Design the screw that raises and lowers a drone's leg. It turns in a small gear motor's line and moves a brass carriage tapped M5 x 0.8.

All positions are from the gearhead's face. The motor's 3 mm shaft sticks out 7.5 mm and has a flat 1 mm off its centre. A sleeve of 10.4 mm bore surrounds the first 11.5 mm. A 695 bearing (5 x 13 x 4) stands from 11.5 to 15.5 mm, and an M5 nut clamps its inner ring from the far side. The carriage's thread is 18 mm long; its near end travels from 20.3 to 41.3 mm. A fixed cross pin begins at 59.4 mm.

The motor gives 0.08 N m, and the screw pushes with 125 N, 235 N at the peak. The raised leg must stay up without power. Landing loads do not reach the screw. Grease, rain and dust; 400 a year.

One turned piece does three jobs: coupling, bearing seat and screw. Stainless 303 cuts a clean thread, does not rust and runs well in brass.

The hub is 8 mm across, which clears the sleeve by 1.2 mm. It is bored 3 mm, 8 mm deep, for the motor's shaft, and cross-tapped M2.5 so that a set screw bears on the flat. A 7 mm shoulder touches only the bearing's inner ring, against which the clamping nut pulls.

From the bearing on it is M5 x 0.8 almost to the tip. The lead angle is about 3.3°, less than greased brass on steel needs to slip, so the leg holds itself. The tip ends at 58.4 mm, 1 mm before the cross pin, and about 17 mm of thread is still engaged at full travel. At 0.08 N m the core sees only some 6 MPa of shear. The thread is cut against a tailstock, as the bar is slim.

The part in CadQuery (millimetres):

```python
"""Lead screw. z runs from the motor to the tip, with 0 at the cross pin's axis; the gearhead's face is at -61.4."""

import cadquery as cq

BEARING_AT = -45.9
GEARHEAD_AT = -61.4
SCREW_D = 5
SCREW_TIP = -3
HUB_D = 8
HUB_SCREW_AT = -56.8

HUB_END, HUB_BORE_L = GEARHEAD_AT + 0.5, 8
SCREW_OUT = [(HUB_D - 0.6, HUB_END), (HUB_D, HUB_END + 0.3), (HUB_D, BEARING_AT - 4.5), (7, BEARING_AT - 4.5), (7, BEARING_AT - 4), (SCREW_D, BEARING_AT - 4),
             (SCREW_D, SCREW_TIP - 0.6), (SCREW_D - 1.2, SCREW_TIP)]


def make_lead_screw():
    profile = [(d / 2, z) for d, z in SCREW_OUT + [(0, SCREW_TIP), (0, HUB_END)]]
    screw = cq.Workplane("XZ").polyline(profile).close().revolve(360, (0, 0, 0), (0, 1, 0))
    bore = cq.Workplane("XY", origin=(0, 0, HUB_END)).circle(3 / 2).extrude(HUB_BORE_L)
    screw_hole = cq.Workplane("YZ", origin=(0, 0, HUB_SCREW_AT)).circle(2.5 / 2).extrude(HUB_D / 2)
    return screw.cut(bore).cut(screw_hole)


result = make_lead_screw()
```
